Design the joint piece between a carport post and the rafter on it. The post is an H section, 180 mm across the flanges and 171 mm deep, with 9.5 mm flanges and a 6 mm web. Its head is sawn at 7° to suit the sloping rafter, and its depth runs along the slope. The rafter's lower flange is 240 mm wide and 12 mm thick. Measured from where the post's axis meets the sawn head, it has four 18 mm holes at ±50 mm across and ±38 mm along the slope.

Under full snow a front post is pressed against the rafter with 80 kN. A rear post is pulled away from it with up to 40 kN, when snow lies only on the front of the roof. One design serves both. It stands outdoors for 25 years. We need 900 a year.

The pull decides this piece. Shared by four M16 bolts, 40 kN is 10 kN each. A bolt sits about 38 mm from the inner face of the nearest post flange, so it bends the plate there. Over half the plate's width that is 10,000 × 38 / (100 × 15² / 6) = 101 MPa in 15 mm plate. In 10 mm plate it would be 228 MPa, too near the 235 MPa yield of S235.

I make it a flat plate, laser cut with its four 18 mm holes, welded on the post's sawn head and hot-dip galvanised with it. At 200 × 176 mm it covers the whole section. It stands 10 mm past the flange tips on each side, which leaves a ledge for the weld, and just under 2 mm past the flange faces along the slope. A full fillet doesn't fit on those 2 mm, so the flanges are welded along their inner faces, and a light run outside seals the joint before galvanising. The bolt heads lie in the open chambers of the H, where a spanner reaches them. The corners have a 5 mm radius.

CAD program (FreeCAD, mm):

```python
"""Cap plate."""

import FreeCAD as App
import Part
from FreeCAD import Vector

CLEAR = {3: 3.4, 4: 4.5, 5: 5.5, 6: 6.6, 8: 9, 10: 11, 12: 14, 16: 18, 20: 22}  # clearance holes
CAP_W, CAP_L, CAP_T = 200, 176, 15
CAP_BOLTS = [(x, v) for v in (-38, 38) for x in (-50, 50)]

plate = Part.makeBox(CAP_W, CAP_L, CAP_T, Vector(-CAP_W / 2, -CAP_L / 2, 0))
corners = [e for e in plate.Edges if e.BoundBox.ZLength > CAP_T / 2]
plate = plate.makeFillet(5, corners)

holes = [Part.makeCylinder(CLEAR[16] / 2, CAP_T + 2, Vector(x, y, -1)) for x, y in CAP_BOLTS]
plate = plate.cut(holes)

result = plate
Part.show(result)
```
